This piece joins a robot's tool flange to the holder of a MIG torch, and sets the torch at its working angle. Datum: the centre of the flange's insulating disc, on its lower face; x runs sideways.

The disc offers:
- a 20 mm spigot, 3 mm high;
- a 6 mm dowel at x = 25, standing out 5.5 mm;
- four M6 screws on a 50 mm circle at 45°, put in from below. Each has an insulating bush, 7.9 mm outside and 5.7 mm long, with a 12 mm flange under the head. These four screws may not touch the piece.

The holder's flat top lies on a plane that passes 13.6 mm below the datum at x = -18.7 and falls 25° toward -x. Measured down this slope from there, it has M6 screws at 62 and 92 mm, reaching 14.5 mm in, and two 5 mm dowels at 77 mm, 15 mm either side, reaching 8.3 mm in. The dowels are pressed into this piece, and a hole and a slot in the holder slide over them.

Load: 100 N any way at the nozzle, 335 mm below the datum. Spatter falls on it. 1,500 a year.

The piece is a flat pad and a sloping arm, and both seats must keep their 25° to each other. Milled from 6061-T6 flat bar lying on its side, the whole profile is cut in one set-up. A bent plate would spring back and need both seats machined afterwards.

The pad is 13 mm thick and 54 mm wide. Its 8 mm holes take the bushes. Pockets 13 mm wide from below leave 6 mm under each flange, so the 5.7 mm bushes never bottom, and the screw heads stand clear of the metal. The pad's sides stay plain: a blind 6 mm hole beside a screw pocket would serve nothing, and would leave a wall of only 1 mm to it.

The arm is 15 mm thick, which gives the holder's screws their 14.5 mm of thread. Beyond the last screw it thins to 2 mm.

The weakest section runs through two pockets, where 28 x 13 mm is left even if they are counted as going right through. The nozzle's 100 N act 330 mm away: 33 N m over 789 mm³ is 42 MPa, far below yield. A 12 mm radius fills the inner corner of the knee.

The model, in FreeCAD:

```python
"""Torch bracket. The origin is on the robot's tool face, 13 mm above the brief's datum; z points up."""

from math import cos, radians, sin, tan

import FreeCAD as App
import Part
from FreeCAD import Vector

DRILL_POINT = 140


def polar(radius, angle):
    return radius * cos(radians(angle)), radius * sin(radians(angle))


def circle_of(radius, count, start=0):
    return [polar(radius, start + 360 * k / count) for k in range(count)]


TOOL_STEP = 6.5
TOOL_BOLTS = circle_of(25, 4, 45)
TOOL_PIN = 6
DISC = 13
DISC_PILOT = 20
BRACKET_PIN_SPOT = (25, 0)
PAD_R, PAD, BRACKET_WIDTH, BRACKET, CRANK, KNEE = 34, 13, 54, 15, 25, 25
BRACKET_TOP, BRACKET_END, BRACKET_LAND = 99, 122, 2
INSULATING_BUSH = 8
BUSH_POCKET = 13
BUSH_SEAT = -19
HOLDER_SCREWS = [(-62, 0), (-92, 0)]
HOLDER_PINS = [(-77, -15), (-77, 15)]
HOLDER_PIN = 5
HOLDER_PIN_DEPTH = 8.3


def down(z, spots):
    """One frame for each (x, y) on a face at this height that is drilled downward."""
    return [App.Placement(Vector(x, y, z), App.Rotation(Vector(1, 0, 0), 180)) for x, y in spots]


def bore(part, frames, d, depth):
    """Flat-bottomed or through holes, along each frame's z."""
    for frame in frames:
        hole = Part.makeCylinder(d / 2, depth)
        hole.Placement = frame
        part = part.cut(hole)
    return part


def drill(part, frames, d, depth, point_angle=DRILL_POINT):
    """Blind holes that end in the drill's point."""
    tip = depth + d / 2 / tan(radians(point_angle / 2))
    half_section = Part.makePolygon([Vector(0, 0, 0), Vector(d / 2, 0, 0), Vector(d / 2, 0, depth),
                                     Vector(0, 0, tip), Vector(0, 0, 0)])
    for frame in frames:
        hole = Part.Face(half_section).revolve(Vector(0, 0, 0), Vector(0, 0, 1), 360)
        hole.Placement = frame
        part = part.cut(hole)
    return part


def ream(part, frames, d, depth):
    part = drill(part, frames, d - 0.2, depth + 1)
    return bore(part, frames, d, depth)


# the underside of the bracket's arm, from the tool face
CRANKED = (App.Placement(Vector(-KNEE, 0, -DISC), App.Rotation(Vector(0, 1, 0), -CRANK))
           * App.Placement(Vector(0, 0, -BRACKET), App.Rotation()))


def on_arm(spots):
    """One frame for each (x, y) on the arm's underside, with z into the arm."""
    return [CRANKED * App.Placement(Vector(x, y, 0), App.Rotation()) for x, y in spots]


def bracket_side():
    def arm(x, z):
        point = CRANKED.multVec(Vector(-x, 0, z))
        return point.x, point.z

    under, (x, z) = -DISC - PAD, arm(0, 0)
    knee = x + (under - z) / tan(radians(CRANK))
    points = [(PAD_R, -DISC), (-KNEE, -DISC), arm(BRACKET_TOP, BRACKET), arm(BRACKET_END, BRACKET_LAND), arm(BRACKET_END, 0),
              (knee, under), (PAD_R, under)]
    corners = [Vector(px, -BRACKET_WIDTH / 2, pz) for px, pz in points]
    side = Part.Face(Part.makePolygon(corners + corners[:1])).extrude(Vector(0, BRACKET_WIDTH, 0))
    inner_knee = [e for e in side.Edges if e.CenterOfMass.distanceToPoint(Vector(knee, 0, under)) < 0.01]
    return side.makeFillet(12, inner_knee)


part = bracket_side()

# the pad's round end
bottom = -DISC - PAD
pad_round = Part.makeCylinder(PAD_R - 0.5, DISC + PAD, Vector(0, 0, bottom))
pad_round.rotate(Vector(0, 0, 0), Vector(0, 0, 1), 180)  # keeps the seam off the round end
pad_end = Part.makeBox(PAD_R + 1, BRACKET_WIDTH + 2, DISC + PAD, Vector(0, -BRACKET_WIDTH / 2 - 1, bottom))
part = part.cut(pad_end.cut(pad_round))

part = bore(part, down(-DISC, TOOL_BOLTS), INSULATING_BUSH, PAD)
part = bore(part, down(BUSH_SEAT, TOOL_BOLTS), BUSH_POCKET, 2 * PAD)
part = bore(part, down(-DISC, [(0, 0)]), DISC_PILOT, 2 * PAD)
part = ream(part, down(-DISC, [BRACKET_PIN_SPOT]), TOOL_PIN, TOOL_STEP)
part = bore(part, on_arm(HOLDER_SCREWS), 6, BRACKET)
part = drill(part, on_arm(HOLDER_PINS), HOLDER_PIN, HOLDER_PIN_DEPTH, 118)

result = part
Part.show(result)
```
